- Upper plate of a crawler's foot. It carries a soft adhesive pad above and is moved by a lift screw below.
- Datum: screw axis; z = 0 at the plate's underside, up toward the tissue; x points outward.
- Below: a 4 × 3.4 × 0.3 mm steel shim on the axis, lower face at z −0.15. Two 0.8 mm guide rods at x −0.5, y ±3 end at z 0.6. A third rod at x 5.5, y 0 has a shoulder at z −3 and a 0.8 mm end above it.
- A motor block rises to z −1.3 at the end of travel and must be stopped there.
- Above, centred at x 1.5: a 14 mm square pad. Its 13 mm sponge, with a 7 mm hole, rests at z 1.8 and should bear near its edge. A foam disc, 5 mm across, starts at z 4.8.
- Loads: 0.3 N from the screw, 0.29 N from the pad.
- Wet; twenty a year.

All the heights below the plate must agree, or the lift jams or loses travel. The plate is therefore powder printed in PA12, and its bosses, shim seat and rod seats are cut in one set-up.

It is 14 mm square like the pad, and 1.8 mm thick. Guide bosses 1.2 mm high stop the block with 0.1 mm to spare; the third boss reaches down 3 mm to meet the rod's shoulder. The shim's seat is 0.15 mm deep. The rod holes are blind, so the guide rods find their own height, and a 0.5 mm hole above each lets glue in from the pad side.

On top, a 5 mm post rises to z 4.8 for the foam disc. Round it the plate is sunk by 0.7 mm over a 12 mm square. Only the rim then supports the sponge, which overlaps it by 0.5 mm a side. At least 0.95 mm of nylon is left over the shim. Four notches cross the rim.

The part in build123d (millimetres):

```python
"""Pad plate. Carries the pad; its bosses hang down and take the three rods."""

from build123d import *

EDGE = 0.3  # radius on printed edges
LEAD_IN = 0.2  # chamfer at the mouth of a bore
ON_BASE = (Align.CENTER, Align.CENTER, Align.MIN)
FLIP = Rot(X=180)
SCREW_LENGTH = 12
SHIM_THICK = 0.3
END_PLAY = 0.3  # between milled seats; two glue lines take 0.1 of it, and 0.1 to 0.3 is left
CAGE = SCREW_LENGTH + 2 * SHIM_THICK + END_PLAY  # from seat to seat
SEAT_DEPTH = 0.15
OPENING = CAGE - 2 * SEAT_DEPTH  # between the printed faces
PLATE_SEAT = (4.2, 3.6, 0.8)
ROD_LENGTH = 18
ROD_BORE = 0.85
PLATE_THICK, PLATE_CORNER = 1.8, 0.8
PAD_SIDE, PAD_X = 14, 1.5
GUIDE_X, GUIDE_Y, TIE_X = -0.5, 3, 5.5
GUIDES = [(GUIDE_X, -GUIDE_Y), (GUIDE_X, GUIDE_Y)]
BOSS_D, GUIDE_BOSS, TIE_BOSS = 2.2, 1.2, 3
FOOT_RODS = [*[(x, y, GUIDE_BOSS) for x, y in GUIDES], (TIE_X, 0, TIE_BOSS)]  # place and boss height
CHANNEL_WIDTH, CHANNEL_DEPTH = 1.6, 0.7
PAD_PLATE_Z = PLATE_THICK + OPENING
FOOT_ROD_Z = -3
ROD_FLOOR = FOOT_ROD_Z + ROD_LENGTH - PAD_PLATE_Z  # the guide rods stop on it, in the pad plate
GLUE_HOLE = 0.5
SPONGE_THICK = 5
RECESS_SIDE = 12
SWIVEL_D = 5
SWIVEL_THICK = 2
POST_TOP = PLATE_THICK + SPONGE_THICK - SWIVEL_THICK


def led_in_bore(d, depth):
    """A bore with its lead-in, down from the current locations."""
    top = (Align.CENTER, Align.CENTER, Align.MAX)
    Cylinder(d / 2, depth, align=top, mode=Mode.SUBTRACT)
    Cone(d / 2, d / 2 + LEAD_IN, LEAD_IN, align=top, mode=Mode.SUBTRACT)


with BuildPart() as plate:
    with BuildSketch(), Locations((PAD_X, 0)):
        RectangleRounded(PAD_SIDE, PAD_SIDE, PLATE_CORNER)
    extrude(amount=PLATE_THICK)
    fillet(plate.edges().filter_by(Plane.XY), EDGE)
    for x, y, boss in FOOT_RODS:
        with Locations((x, y, -boss)):
            Cylinder(BOSS_D / 2, boss, align=ON_BASE)
    # Channels notch the rim; inside it the top is sunk round the swivel's post
    with BuildSketch(Plane.XY.offset(PLATE_THICK)):
        with Locations((GUIDE_X, 0)):
            Rectangle(CHANNEL_WIDTH, PAD_SIDE)
        with Locations((PAD_X, 0)):
            Rectangle(PAD_SIDE, CHANNEL_WIDTH)
            RectangleRounded(RECESS_SIDE, RECESS_SIDE, PLATE_CORNER)
    extrude(amount=-CHANNEL_DEPTH, mode=Mode.SUBTRACT)
    with Locations((PAD_X, 0)):
        Cylinder(SWIVEL_D / 2, POST_TOP, align=ON_BASE)
    # Seat of the shim
    with BuildSketch():
        RectangleRounded(*PLATE_SEAT)
    extrude(amount=SEAT_DEPTH, mode=Mode.SUBTRACT)
    # Blind seats of the rods, fed with glue from above; the tie boss keeps its whole face for the shoulder
    with Locations(*[Pos(x, y, -GUIDE_BOSS) * FLIP for x, y in GUIDES]):
        led_in_bore(ROD_BORE, GUIDE_BOSS + ROD_FLOOR)
    with Locations((TIE_X, 0, -TIE_BOSS)):
        Cylinder(ROD_BORE / 2, TIE_BOSS + ROD_FLOOR, align=ON_BASE, mode=Mode.SUBTRACT)
    with Locations(*[(x, y) for x, y, _ in FOOT_RODS]):
        Cylinder(GLUE_HOLE / 2, PLATE_THICK, align=ON_BASE, mode=Mode.SUBTRACT)

result = plate.part
```
